This is the smooth inner face of a conveyor robot's rear wall: 774 mm high, at most 650 wide, 60 a year. From its middle, y runs across and z up. Two beds have their roller axes at z = -323 and 285. At each bed a rail behind and a roller support in front are bolted together through the face by M8 screws at y = ±45 and ±228, 14 mm below the axis. On a line 47 mm above the axis come a guide's M6 screws at y = ±110 and ±225, sensor noses of 31 x 11 mm at ±268, and the tips of M4 screws at ±86. Behind any roller, at y = 0, ±125 and ±250, a 10 mm cable plug may pass on the axis, and must be able to rise 20 mm with it. M8 tie bolts pass at y = ±50, z = 247. The cover behind has M4 nuts at y = ±314.5, z = ±123 and ±367.

The rail and the roller supports carry all the load, and the skin is only clamped between them. So it can be thin, but it must be flat and even, because its thickness counts in the distance between the walls. I use 1.5 mm DC01, laser-cut and powder coated, with no bends.

It is 647 mm wide, so that its edges lie just inside the body's sides. All screws pass through clearance holes: 9 mm for M8, 6.6 for M6 and 4.5 for the cover's M4. The M4 tips get 5.5 mm. None of these holes locates anything, so the parts behind and in front find their own place.

For the plugs I cut ten slots, 24 mm wide, from 10 mm below each axis to 28 above. A plug that rises 20 mm with its roller reaches 25, so it stays free. The sensors look through slots of 33 x 13 mm.

CAD program (FreeCAD, mm):

```python
"""Wall skin."""

import FreeCAD as App
import Part
from FreeCAD import Vector

HALF_W = 325
SHEET_T = 1.5
CLEAR = {3: 3.4, 4: 4.5, 5: 5.5, 6: 6.6, 8: 9, 10: 11}  # clearance holes, ISO 273
FRAME_TOP = 350
DECK_T = 6
DECK_TOP = FRAME_TOP + DECK_T
WALL_TOP = 1130
WALL_H = WALL_TOP - DECK_TOP
SKIN_SCREW_Y, SKIN_ROWS = 314.5, (-367, -123, 123, 367)
GUIDE_Z = 47
GUIDE_SCREW_REAR = (110, 225)
EYE_Y = 268
EYE = (32, 12)
TIE_Y = 50
TIE_Z = -38
LEVELS, ROLLER_PITCH, ROLLERS = (420, 1028), 125, 5
ROLLER_Y = [(k - ROLLERS // 2) * ROLLER_PITCH for k in range(ROLLERS)]
COMB_SCREWS = (-228, -45, 45, 228)
COMB_SCREW_Z = -14
AXLE_SLOT, AXLE_SLOT_Z = 24, (-10, 28)  # through the rear skin and rail, over each roller's end
EAR = 12
CARD = (160, 56, 24)
SIDES = (-1, 1)  # left, right


def pair(x, y):
    """A point and its twin half a turn round."""
    return [(-x, -y), (x, y)]


def ear_holes(case):
    return pair(case[0] / 2 + EAR / 2, 0)


def holes(d, places):
    """Round holes through the sheet. A hole of a thread's own diameter is tapped."""
    return [Part.makeCylinder(d / 2, SHEET_T, Vector(0, y, z), Vector(1, 0, 0)) for y, z in places]


def rounded_plate(y, z, width, height, radius):
    """A plate of the sheet's thickness with rounded corners, centred on y, z."""
    box = Part.makeBox(SHEET_T, width, height, Vector(0, y - width / 2, z - height / 2))
    corners = [e for e in box.Edges if e.BoundBox.XLength > SHEET_T / 2]
    return box.makeFillet(radius, corners)


def slot(y, z, length, width):
    """A slot along y with round ends, centred on y, z."""
    r = width / 2
    a = length / 2 - r
    p1, p2 = Vector(0, y - a, z - r), Vector(0, y + a, z - r)
    p3, p4 = Vector(0, y + a, z + r), Vector(0, y - a, z + r)
    wire = Part.Wire([
        Part.LineSegment(p1, p2).toShape(),
        Part.Arc(p2, Vector(0, y + a + r, z), p3).toShape(),
        Part.LineSegment(p3, p4).toShape(),
        Part.Arc(p4, Vector(0, y - a - r, z), p1).toShape(),
    ])
    return Part.Face(wire).extrude(Vector(SHEET_T, 0, 0))


def guide_screws():
    return [j * y for y in GUIDE_SCREW_REAR for j in SIDES]


def eyes():
    """A load sensor looks across each end of a bed from behind."""
    return [j * EYE_Y for j in SIDES]


def axle_slots(z):
    """A motor roller's plug passes here, and can rise with it out of the comb."""
    low, high = AXLE_SLOT_Z
    return [rounded_plate(y, z + (low + high) / 2, AXLE_SLOT, high - low, 6) for y in ROLLER_Y]


SKIN_SCREWS = [(j * SKIN_SCREW_Y, z) for j in SIDES for z in SKIN_ROWS]
WALL_MID = DECK_TOP + WALL_H / 2

skin = rounded_plate(0, 0, 2 * (HALF_W - SHEET_T), WALL_H, 2)

cuts = holes(CLEAR[4], SKIN_SCREWS)
cuts += holes(CLEAR[8], [(j * TIE_Y, LEVELS[1] + TIE_Z - WALL_MID) for j in SIDES])
for level in LEVELS:
    z = level - WALL_MID
    cuts += holes(CLEAR[8], [(y, z + COMB_SCREW_Z) for y in COMB_SCREWS])
    cuts += holes(CLEAR[6], [(y, z + GUIDE_Z) for y in guide_screws()])
    cuts += [slot(y, z + GUIDE_Z, EYE[0] + 1, EYE[1] + 1) for y in eyes()]
    cuts += holes(CLEAR[5], [(y, z + GUIDE_Z) for y, _ in ear_holes(CARD)])  # for screws' tips, behind the guide
    cuts += axle_slots(z)

result = skin.cut(cuts)
Part.show(result)
```
